Grease thrown off a small planetary gear must not reach the motor behind it, so a robot joint needs a fixed barrier between the two, 1,500 a year. It lies in a 51 mm bore against a ledge that narrows to 49 mm; taking that ledge's face as zero, a ring gear's end face stands 0.5 mm in front and holds the barrier in place, the gear's pin heads end 1.5 mm in front, and the rotor's floor turns 0.5 mm behind. A rotor hub of 14 mm passes through the middle at up to 4,800 rpm and must never touch.

Only 0.5 mm is free between ledge and ring gear, and that settles the thickness. A flat disc fills it and is trapped there, so it needs no screws.

I cut it by laser from stainless 304 sheet: no tool to pay for, no bending, and no coating that could flake into the gears. At 50.8 mm it drops into the 51 mm bore and still rests on 0.9 mm of ledge.

The hole is 14.6 mm, which leaves 0.3 mm round the hub. If the disc lies fully to one side of its bore it moves 0.1 mm, so 0.2 mm remains. That gap is no seal, but it stops thrown grease, which is all the motor needs.

CAD program (OpenSCAD, mm):

```openscad
// Baffle. Keeps the gear grease off the motor.

$fn = 96;

BAFFLE_T = 0.5;
BAFFLE_D = 50.8;
BAFFLE_BORE = 14.6;

eps = 0.01;

difference() {
    cylinder(d = BAFFLE_D, h = BAFFLE_T);
    translate([0, 0, -eps])
        cylinder(d = BAFFLE_BORE, h = BAFFLE_T + 2 * eps);
}
```
